A robot's wrist motor drives a toothed belt, and this piece holds the motor to the arm and lets it move at least 1.5 mm either way along the belt to set the tension. All positions are from the motor's axis, with x along the belt: the arm's flat floor has an opening of 110 by 106 mm for the motor, which comes from below, and M6 threads at x ±66, y ±42 mm, inside a recess of 162 by 122 mm, while the motor has a 95 mm pilot 3.3 mm high, and holes for M8 screws at x and y ±40.7 mm, and its flange face lies level with the floor. The belt pulls up to about 600 N, the rim of its pulley starts 23.5 mm above the floor, and 200 are needed a year.

A flat plate on the floor, over the opening, does the whole job. It is 156 by 116 mm, which leaves 3 mm to the recess all round for sliding and laps the floor by 23 mm at each end.

Four slots, 10.6 by 6.6 mm, lie along the belt and give ±2 mm of travel on M6 screws. The clamped screws hold by friction: even 5 kN in each gives 4 × 5 × 0.12 = 2.4 kN against the belt's 0.6 kN.

The motor's screws come from below, so the plate itself is tapped M8. At 8 mm thick it has one diameter of thread, and with washers and M6 heads on top it reaches about 16 mm, clear of the pulley. The centre hole is 95.4 mm, a loose fit, because the belt needs no exact centre.

It is laser cut from S235, tapped in a jig, tumbled and blackened.

The part in build123d (millimetres):

```python
"""Motor plate. Slides on its slots to tension the wrist's belt."""

import math
from typing import NamedTuple
from build123d import *

PITCH = {3: 0.5, 4: 0.7, 5: 0.8, 6: 1, 8: 1.25, 10: 1.5, 12: 1.75, 16: 2, 20: 2.5}
CLEAR = {3: 3.4, 4: 4.5, 5: 5.5, 6: 6.6, 8: 9, 10: 11, 12: 13.5, 20: 22}


class Motor(NamedTuple):
    """An AC servomotor. z = 0 is the flange's face, and the shaft points along +z."""

    name: str
    frame: int
    flange: int
    pilot: int
    circle: int
    screw: int
    body: int  # length without the encoder cap
    cap: tuple  # diameter, height
    shaft: tuple  # diameter, length
    kg: float


SERVO = "with 24 V brake of {} N m, 17-bit absolute encoder and FKM rotary shaft seal"
BEND = Motor("AC servomotor 100 frame, 400 V 1.5 kW, 4.9 N m at 3000 rpm, 3500 at most, " + SERVO.format(7), 100, 10, 95, 115, 8, 152, (70, 28), (19, 45), 5.5)
MOTOR_PLATE, MOTOR_PLATE_SLOTS = (156, 116, 8), (132, 84)
X, Y, Z = Vector(1, 0, 0), Vector(0, 1, 0), Vector(0, 0, 1)


def facing(way, x=0, y=0, z=0):
    """The plane through a point that looks along way. Its x is the piece's x, or y where it looks along x."""
    return Plane((x, y, z), x_dir=Y if abs(way.X) > 0.5 else X, z_dir=way)


def level(z):
    return facing(Z, z=z)


def polar(r, angle):
    return r * math.cos(math.radians(angle)), r * math.sin(math.radians(angle))


def ring(d, count, start=None):
    """Points evenly spaced on a circle, straddling its x axis unless start says otherwise."""
    return [polar(d / 2, (180 / count if start is None else start) + k * 360 / count) for k in range(count)]


def corners(w, h, x=0, y=0):
    return [(x + sx * w / 2, y + sy * h / 2) for sx, sy in ((-1, -1), (1, -1), (1, 1), (-1, 1))]


def rect(w, h, r=0, x=0, y=0):
    return [(*p, r) for p in corners(w, h, x, y)]


def sketch(plane, points):
    """A face inside the corners (x, y) or (x, y, radius)."""
    points = [p for k, p in enumerate(points) if p[:2] != points[k - 1][:2]]
    if sum(a[0] * b[1] - a[1] * b[0] for a, b in zip(points, [*points[1:], points[0]])) < 0:
        points = points[::-1]
    spots, edges, turns = [Vector(p[0], p[1]) for p in points], [], []
    for k, here in enumerate(spots):
        r = points[k][2] if len(points[k]) > 2 else 0
        back, on = (spots[k - 1] - here).normalized(), (spots[(k + 1) % len(spots)] - here).normalized()
        half = math.radians(back.get_angle(on)) / 2
        turns.append((here + back * (r / math.tan(half)), here + (back + on).normalized() * (r / math.sin(half) - r), here + on * (r / math.tan(half))) if r else (here, None, here))
    for k, (start, middle, end) in enumerate(turns):
        if (start - turns[k - 1][2]).length > 1e-5:
            edges.append(Edge.make_line(turns[k - 1][2], start))
        if middle is not None:
            edges.append(Edge.make_three_point_arc(start, middle, end))
    face = Face(Wire(edges))
    return plane * (face if face.normal_at().Z > 0 else -face)


def spun(profile, plane=Plane.XY):
    """The solid that the corners (radius, height) sweep about the plane's normal."""
    return plane * Solid.revolve(sketch(Plane.XZ, profile), 360, Axis.Z)


class Drilled(NamedTuple):
    at: Vector
    along: Vector
    d: float
    depth: float  # to the drill's tip
    tap: int = 0
    thread: float = 0
    reamed: bool = False
    pitch: float = 0


def tapped(plane, points, m, thread, pitch=0, depth=0):
    step = pitch or PITCH[m]
    return [Drilled(plane.from_local_coords(p), -plane.z_dir, round(m - step + 0.001, 1), depth or round(thread + 2 * step + 0.3 * m), m, thread, pitch=pitch) for p in points]


def bores(holes):
    """What the holes take away: threads at their major diameter, and the point of a 118 degree drill."""
    cuts = []
    for h in holes:
        mouth = [(h.tap / 2, 0), (h.tap / 2, h.thread), (h.d / 2, h.thread)] if h.tap else [(h.d / 2, 0)]
        cuts.append(spun([(0, 0), *mouth, (h.d / 2, h.depth - 0.3 * h.d), (0, h.depth)], Plane(h.at, z_dir=h.along)))
    return cuts


def motor_points(motor):
    return ring(motor.circle, 4)


TOP = Plane.XY


def plate(outline, thickness, holes=(), windows=()):
    """A flat piece: its outline, round holes (points, diameter) and other windows."""
    with BuildPart() as flat:
        extrude(outline, thickness)
        for points, d in holes:
            with BuildSketch():
                with Locations(*points):
                    Circle(d / 2)
            extrude(amount=thickness, mode=Mode.SUBTRACT)
        for window in windows:
            extrude(window, thickness, mode=Mode.SUBTRACT)
    return flat.part


def motor_plate_holes():
    return tapped(level(MOTOR_PLATE[2]), motor_points(BEND), BEND.screw, MOTOR_PLATE[2] + 3, depth=MOTOR_PLATE[2] + 8)


with BuildPart() as slide:
    add(plate(sketch(TOP, rect(*MOTOR_PLATE[:2], 10)), MOTOR_PLATE[2], [([(0, 0)], BEND.pilot + 0.4)], [sketch(TOP, rect(10.6, CLEAR[6], CLEAR[6] / 2, *p)) for p in corners(*MOTOR_PLATE_SLOTS)]))
    add(bores(motor_plate_holes()), mode=Mode.SUBTRACT)

result = slide.part
```
